The motor of a punch press sits in a sloping well and swings on a hinge to tension its belts. Design the base it stands on.

Datum: the mounting face, under the motor's axis, in the press's middle plane.
- Motor IEC 100L, 37 kg with pulley: four 12 mm foot holes, 80 mm uphill and downhill, 17 and 157 mm to the left
- Two hinge knuckles, 20 mm thick and 342 mm over their outsides, join the underside from 88 to 197 mm downhill. Their axis is 178 mm downhill and 98 mm below the face
- Swing: 4.5° inward, 6° outward
- A fixed M16 stud stands 135 mm uphill and 20 mm to the right, on a wide shelf 70 mm below the face
- Belts pull the pulley toward the base with 1,200 N, 263 mm left of the middle
- It goes in with the motor through an opening that reaches 165 mm uphill, 235 mm downhill and 185 mm to each side
- Tension is set and locked from above
- 60 a year

The belts have to be set and locked from above, where nobody can hold a nut under the base. I use a flat plate of S235, 12 mm thick, which is enough to tap. The motor's four M10 bolts screw straight into it, and so does an M16 jack screw that pushes against the shelf and tensions the belts.

Beside the jack screw an 18 mm slot, open at the uphill edge, takes the fixed stud, whose nut locks the setting. As the plate swings, the stud shifts about 6 mm toward the hinge and 11 mm toward the edge, so a round hole would jam.

The plate is 363 x 342 mm, which takes the motor's bolts, jack and knuckles and passes through the opening. The motor's feet overhang its left edge by 4 mm, outside the bolts. The pulley overhangs, so the belts twist the plate with 1,200 N x 263 mm = 316 N m. Over the full width that gives 3 x 316,000 / (342 x 12²) = 19 N/mm².

It is laser cut and tapped, then painted once the knuckles are welded on. The left knuckle's uphill end lies only 3 mm from the thread of a motor bolt, so the weld runs along the knuckle's side and must not go round that end.

CAD program (build123d, mm):

```python
"""Motor plate."""

from build123d import *

RIGHT, LEFT = SIDES = (-1, 1)
MOTOR_FEET = (160, 140)
MOTOR_FOOT_Y = 63
MOTOR_Y, MOTOR_PLATE_T, MOTOR_PLATE_Y, MOTOR_PLATE_END, JACK_SLOT = 220, 12, 171, 25, (18, 9)
JACK_U = -135
JACK_Y = -20
JACK_SCREW_Y = 30
HINGE_U = 178
METRIC = {3: (0.5, 3.4, 5.5, 2, 2.4, (3.2, 7, 0.5)), 4: (0.7, 4.5, 7, 2.8, 3.2, (4.3, 9, 0.8)), 5: (0.8, 5.5, 8, 3.5, 4.7, (5.3, 10, 1)),
          6: (1, 6.6, 10, 4, 5.2, (6.4, 12, 1.6)), 8: (1.25, 9, 13, 5.3, 6.8, (8.4, 16, 1.6)), 10: (1.5, 11, 16, 6.4, 8.4, (10.5, 20, 2)),
          12: (1.75, 13.5, 18, 7.5, 10.8, (13, 24, 2.5)), 16: (2, 17.5, 24, 10, 14.8, (17, 30, 3)), 20: (2.5, 22, 30, 12.5, 18, (21, 37, 3)),
          24: (3, 26, 36, 15, 21.5, (25, 44, 4))}
CUT = Mode.SUBTRACT
ON = (Align.CENTER, Align.CENTER, Align.MIN)


def lift(z):
    return Pos(0, 0, z)


def corners_of(w, h, z=0):
    return [Pos(i * w / 2, j * h / 2, z) for i in SIDES for j in SIDES]


MOTOR_BASE = Pos(0, MOTOR_Y - MOTOR_FOOT_Y - MOTOR_FEET[1] / 2)
MOTOR_BOLTS = [MOTOR_BASE * p for p in corners_of(*MOTOR_FEET)]
JACK_SCREW = Pos(JACK_U, JACK_SCREW_Y)


def rounded(w, h, r):
    with BuildSketch() as sketch:
        RectangleRounded(w, h, r)
    return sketch.sketch


def slot(a, b, w):
    with BuildSketch() as sketch:
        SlotCenterPoint(((a[0] + b[0]) / 2, (a[1] + b[1]) / 2), b, w)
    return sketch.sketch


def prism(sketch, z0, z1, at=Location(), mode=Mode.ADD):
    extrude(at * lift(z0) * sketch, amount=z1 - z0, dir=Plane(at).z_dir, mode=mode)


def disc(d, z0, z1, *places, mode=Mode.ADD):
    with Locations(*[p * lift(min(z0, z1)) for p in places or [Location()]]):
        Cylinder(d / 2, abs(z1 - z0), align=ON, mode=mode)


def drill(d, depth, *places):
    disc(d, -depth, 0, *places, mode=CUT)


def tap(m, depth, *places, through=False):
    """A metric thread; a blind one is drilled three pitches deeper."""
    drill(m, depth, *places)
    if not through:
        drill(round(m - METRIC[m][0] + 0.01, 1), depth + 3 * METRIC[m][0], *places)


with BuildPart() as part:
    prism(rounded(HINGE_U - JACK_U + 2 * MOTOR_PLATE_END, 2 * MOTOR_PLATE_Y, 6), -MOTOR_PLATE_T, 0, Pos((JACK_U + HINGE_U) / 2, 0))
    tap(10, MOTOR_PLATE_T, *MOTOR_BOLTS, through=True)
    tap(16, MOTOR_PLATE_T, JACK_SCREW, through=True)  # the screw tensions the belts, and the stud's nut locks it, both from above
    prism(slot((JACK_SLOT[1], 0), (-2 * MOTOR_PLATE_END, 0), JACK_SLOT[0]), -MOTOR_PLATE_T, 0, Pos(JACK_U, JACK_Y), CUT)

result = part.part
```
